- Closes the front of a loudspeaker's coil tube against dust and filings, and radiates most of the treble.
- Datum: the tube's front end, z = 0, forward positive.
- Tube: 21.7 mm outside, 21.5 mm bore. Only its last 0.8 mm is free for glue; behind that lies a collar of 22.34 mm.
- It moves with the tube, 2 mm each way, and must stay behind the frame's front face at z = 13.3.
- Driven by the tube up to the top of the audible range, so it must be stiff for very little mass.
- Visible from the front; fingers will touch it.
- 5,000 a year, for use indoors.

Stiffness without mass calls for a deep dome, because a curved shell resists bending far better than a flat disc of the same paper. The cap rises 9 mm on a width of 22.4 mm, close to a half sphere. At full travel its top reaches z = 11, still 2.3 mm behind the frame's face.

It is felted pulp paper, 0.25 mm thick, formed over a tool and lacquered. The shape is open, so it lifts straight off.

A straight skirt of 0.8 mm slips over the tube and meets the collar. The cap is thus driven directly by the tube, with no softer piece between. Its 21.9 mm bore leaves 0.1 mm all round for glue, and the closed ring of glue keeps dust out.

The model, in OpenSCAD:

```openscad
// Dust cap.

$fn = 96;

NECK_PLAY = 0.1;  // glue all round, between the tube and the skirt
BOBBIN_BORE = 21.5;
BOBBIN_T = 0.1;
PAPER = 0.25;
DOME_H = 9;
SKIRT_H = 0.8;
CAP_R = BOBBIN_BORE / 2 + BOBBIN_T + NECK_PLAY;
eps = 0.01;

module dome(radius, height, skirt) {
    sphere_r = (radius^2 + height^2) / (2 * height);
    angle = asin(radius / sphere_r);
    steps = ceil($fn * angle / 360);
    rotate_extrude()
        polygon([
            for (i = [0 : steps])
                let (a = angle * i / steps)
                [sphere_r * sin(a), height - sphere_r + sphere_r * cos(a)],
            [radius, -skirt],
            [0, -skirt]
        ]);
}

difference() {
    dome(CAP_R + PAPER, DOME_H, SKIRT_H);
    dome(CAP_R, DOME_H - PAPER, SKIRT_H + eps);
}
```
